A board is needed to close the space under a hall cabinet's lowest shelf, between the two side panels, where shoes will knock it. Positions are from the sides' front edge and the floor.

- The sides' inner faces are 494 mm apart.
- Each side has two holes for 8 x 30 mm dowels, 24 mm rearward, at 22.5 and 54.5 mm up. The dowels go 10 mm into the side.
- The cabinet's bottom board starts 33 mm rearward, and its upper face is 75 mm up. It is bolted to both sides and draws them together.
- The cabinet stands on 2 mm pads, and this board must not touch the floor.
- The floor may be mopped. Yearly need: 20,000.

The bottom board's bolts already pull the sides together, so this board only has to be located and kept from turning. Two dowels at each end do that, with no bolts of its own.

It is a plain rectangle of 18 mm MDF, 494 x 73 mm, sawn, bored in both ends and lacquered all over, because a mop will wet its lower edge. The height runs from the pads' 2 mm up to the bottom board's upper face, so the two boards finish level. With the dowels in mid-thickness, 18 mm puts the rear face against the bottom board and the front face 15 mm behind the cabinet's front, which leaves some room for toes.

The dowel holes are 21 mm deep for the 20 mm that stands out of each side, so a dowel can't bottom and hold the joint open.

The model, in OpenSCAD:

```openscad
// Plinth, lying flat, with the origin at its centre: x runs along it, y over its height, z through its thickness.

$fn = 96;

opening = 494;                           // between the sides
board = 18;
plinth_top = 75;                         // level with the bottom
pad_t = 2;
dowel_d = 8;
dowel_l = 30;
dowel_grip = 10;
dowel_pair = [-16, 16];
plinth_h = plinth_top - pad_t;

dowel_depth = dowel_l - dowel_grip + 1;

eps = 0.01;

module dowel_holes() {
    for (y = dowel_pair)
        translate([opening / 2 - dowel_depth, y, 0])
            rotate([0, 90, 0])
                cylinder(d = dowel_d, h = dowel_depth + eps);
}

difference() {
    cube([opening, plinth_h, board], center = true);
    dowel_holes();
    mirror([1, 0, 0]) dowel_holes();
}
```
